Please design the liner that keeps a robot's cable bundle off a spinning shaft. The swing joint's reducer has a hollow input shaft, bore 36 mm, turning at up to 4,000 rpm. The bundle, about 15 mm thick, goes up through it and twists by 170° each way.

Heights count up from the reducer's output face. The shaft runs from −82 to −0.5. The liner belongs to the column above, which turns slowly with the output. The column has a recess of 49 mm diameter from 0 to 9, then a 35 mm hole up to its floor at 16. The column is bolted down on the output face, which closes the recess except for a 45.1 mm hole in its middle.

The liner must not touch the shaft, and no edge may cut the wires. There is grease about. We need 1,500 a year.

The wires twist and rub against this tube, so I turn it from acetal, which is slippery and doesn't mind grease.

Outside it is 34 mm, which leaves 1 mm all round to the spinning shaft. A 2 mm wall gives a 30 mm bore, twice the bundle's thickness. It runs from −85 to 18, so it stands 3 mm out of the shaft below and 2 mm above the column's floor. The wires then never meet a metal edge. Both mouths have a 0.8 mm chamfer.

A collar holds it. At 49.1 mm it is 0.1 mm tight in the recess, so it stays put while the column is handled. It can't drop later, since the reducer's face has only a 45.1 mm hole. The collar starts at 0.3, so that the column seats on the reducer and not on plastic.

The part in FreeCAD (millimetres):

```python
"""A1 cable tube."""

import FreeCAD as App
import Part
from FreeCAD import Vector

LEAD_IN = 0.5
TIGHT = 0.1
A1_SHAFT = 45
A1_COLLAR = A1_SHAFT + 4  # of the cable tube, which the reducer's face shuts in


def spun(points):
    """A body of revolution about Z from (radius, z) points."""
    corners = [Vector(r, 0, z) for r, z in points]
    profile = Part.Face(Part.makePolygon(corners + corners[:1]))
    return profile.revolve(Vector(0, 0, 0), Vector(0, 0, 1), 360)


def stepped(start, *steps, bore=False, lead=LEAD_IN):
    """A profile of (diameter, up to z) steps, with a lead-in on every edge that stands out; a slight rise is a ramp."""
    way, points = -1 if bore else 1, []
    for k, (d, end) in enumerate(steps):
        r = d / 2
        rise = way * (d - steps[k - 1][0])
        first = k == 0 or rise > 4 * lead
        last = k == len(steps) - 1 or way * (d - steps[k + 1][0]) > 4 * lead
        points += [(r - way * lead, start), (r, start + lead)] if first else [(r, start + lead if rise > 0 else start)]
        points += [(r, end - lead), (r - way * lead, end)] if last else [(r, end)]
        start = end
    return points


outside = stepped(-85, (34, 0.3), (A1_COLLAR + TIGHT, 9), (34, 18))
inside = stepped(-85, (30, 18), bore=True, lead=0.8)

result = spun([*outside, *reversed(inside)])
Part.show(result)
```
